One shaft works all four poles of a circuit breaker, and I'd like you to size it.

Measure x along the shaft from the breaker's middle. Five bearings, each 14 mm wide, stand at x = −178, −95, 0, 95 and 178. The poles push at x = ±47.5 and ±142.5. Thirteen steel levers, 4 mm thick, sit between the bearings; none may ever slip or shift in angle. Each bearing is split into a saddle and a screwed-on cap, so the shaft can go in with its levers already on. Bearings and levers will be bored to suit your diameter. The bay's side walls are at x = ±187.

The shaft turns 51.5° in about 25 ms and stops hard, 12,000 times. At the peak of a short circuit, reckon with 10 kN across it at each pole, together with 150 N m of twist. It must not take a permanent bend, or the poles no longer close together. The air is dry, indoors. Yearly need: 3,000.

Bending at a fault's peak sets the diameter. Between two bearing faces the free span is 95 − 14 = 81 mm, with the load in the middle: 10,000 × 81/4 = 202 N m. At 19.94 mm diameter the section modulus is 778 mm³, so the stress is 260 MPa, or √(260² + 3 × 96²) = 309 with the twist. S355 of this thickness yields at 345. At 16 mm it would be about 600 MPa.

S355 also welds well, and welding is the surest way to keep thirteen levers from slipping. The shaft therefore needs no keys, flats or cross holes, which would weaken it.

It stays a plain bright bar, chamfered 1 mm at each end and ground centreless, so levers and bearings find one true diameter along its length. It is 371 mm long: 0.5 mm beyond the outer bearings and 1.5 mm clear of the walls. Welding will pull it, so it is pressed straight afterwards. Zinc protects it, with the journals masked.

The part in build123d (millimetres):

```python
"""Pole shaft. Its z is the breaker's x, measured from the breaker's middle."""

from build123d import *

def about(middle, half):
    return middle - half, middle + half


RUN = 0.06
POLE_SHAFT_D = 20
POLE_SHAFT_X = about(0, 185.5)


def uv(p):
    return (p.real, p.imag) if isinstance(p, (complex, int, float)) else tuple(p[:2])


def outline(*corners):
    """A polygon; a corner's third number is its radius."""
    points = [uv(c) for c in corners]
    clockwise = sum(a[0] * b[1] - b[0] * a[1] for a, b in zip(points, points[1:] + points[:1])) < 0
    with BuildSketch(mode=Mode.PRIVATE) as sketch:
        Polygon(*(points[::-1] if clockwise else points), align=None)
        for corner in corners:
            if isinstance(corner, tuple) and len(corner) == 3:
                fillet(sketch.vertices().sort_by_distance((*corner[:2], 0))[0], corner[2])
    return sketch.sketch


def spindle(start, *steps, edge=0.4):
    """Revolves steps of (diameter, end) about z, with both ends chamfered."""
    corners, z = [], start
    for d, end in steps:
        corners += [(d / 2, z), (d / 2, end)]
        z = end
    first, last, (low, high) = corners[0][0], corners[-1][0], edge if isinstance(edge, tuple) else (edge, edge)
    half = outline((0, start), (first - low, start), (first, start + low), *corners[1:-1], (last, z - high), (last - high, z), (0, z))
    revolve((Plane.XZ * half).faces(), Axis.Z)


with BuildPart() as shaft:
    spindle(POLE_SHAFT_X[0], (POLE_SHAFT_D - RUN, POLE_SHAFT_X[1]), edge=1)

result = shaft.part
```
